Inside a lab chiller, coolant has to get from the pump's hose to the outlet socket in the right side. Please design that rigid pipe. Datum: centre of the hose nozzle's rear face, x right, y rearward; everything lies at one height.

The nozzle is a stainless tube, 19 mm outside and 16 inside, that points forward; your pipe is welded to its rear face. The socket faces right on the line y +78. Its back is at x +265, and its 19.1 mm bore runs 11.5 mm deep before the thread begins. Two stainless brackets with holes of 19.15 mm hold the pipe, their right faces at x +195 and +265; they take the pull of the user's hose.

Coolant is glycol-water or ethanol at -30 °C and 0.6 bar. A barb of 11 mm bore follows downstream, and the pipe shouldn't throttle more than that.

The neighbours are stainless and get welded, so the pipe is 304 too. An outside diameter of 19 mm butts flush against the nozzle and slides through both brackets and into the socket. With a 1.2 mm wall the bore is 16.6 mm, or 216 mm², more than twice the barb's 95. Pressure hardly loads it: 0.06 x 17.8 / 2.4 = 0.4 MPa.

One bend joins the two lines. Its radius of 38 mm is two diameters, which the bender can form without creasing the wall. It leaves 40 mm straight at the nozzle, so that weld sits on round tube, and 233 mm towards the socket, where both brackets slide on from the end.

The pipe enters the socket by 6 mm. That is enough to locate it for welding, and stops 5.5 mm short of the thread, so a screwed-in fitting can't meet it. The welded pipe is passivated.

CAD program (CadQuery, mm):

```python
"""Supply pipe.

The origin is on the floor under the middle of the chiller, x right, y rearward, z up.
The brief's datum, the centre of the nozzle's rear face, lies at (40, 177, 762).
"""

import cadquery as cq

HALF_W = 315
SOCKET_L = 28
SOCKET_LAP = 6
PORT_Y = 255
Z_OUTLET = 762
OUTLET_PROUD = 18
PIPE_D = 19
PIPE_WALL = 1.2
PIPE_BEND = 38
TAIL_L = 62
PUMP = (40, 20)
PUMP_NOZZLE = (55, 90)

SUPPLY_END = HALF_W + OUTLET_PROUD - SOCKET_L + SOCKET_LAP
SUPPLY_TIP = (PUMP[0], PUMP[1] + PUMP_NOZZLE[1] + 5, Z_OUTLET)
TAIL_Y = SUPPLY_TIP[1] + TAIL_L

path = (
    cq.Workplane("XY", origin=(0, 0, Z_OUTLET))
    .moveTo(PUMP[0], TAIL_Y)
    .lineTo(PUMP[0], PORT_Y - PIPE_BEND)
    .tangentArcPoint((PUMP[0] + PIPE_BEND, PORT_Y), relative=False)
    .lineTo(SUPPLY_END, PORT_Y)
)

result = (
    cq.Workplane("XZ", origin=(PUMP[0], TAIL_Y, Z_OUTLET))
    .circle(PIPE_D / 2)
    .circle(PIPE_D / 2 - PIPE_WALL)
    .sweep(path)
)
```
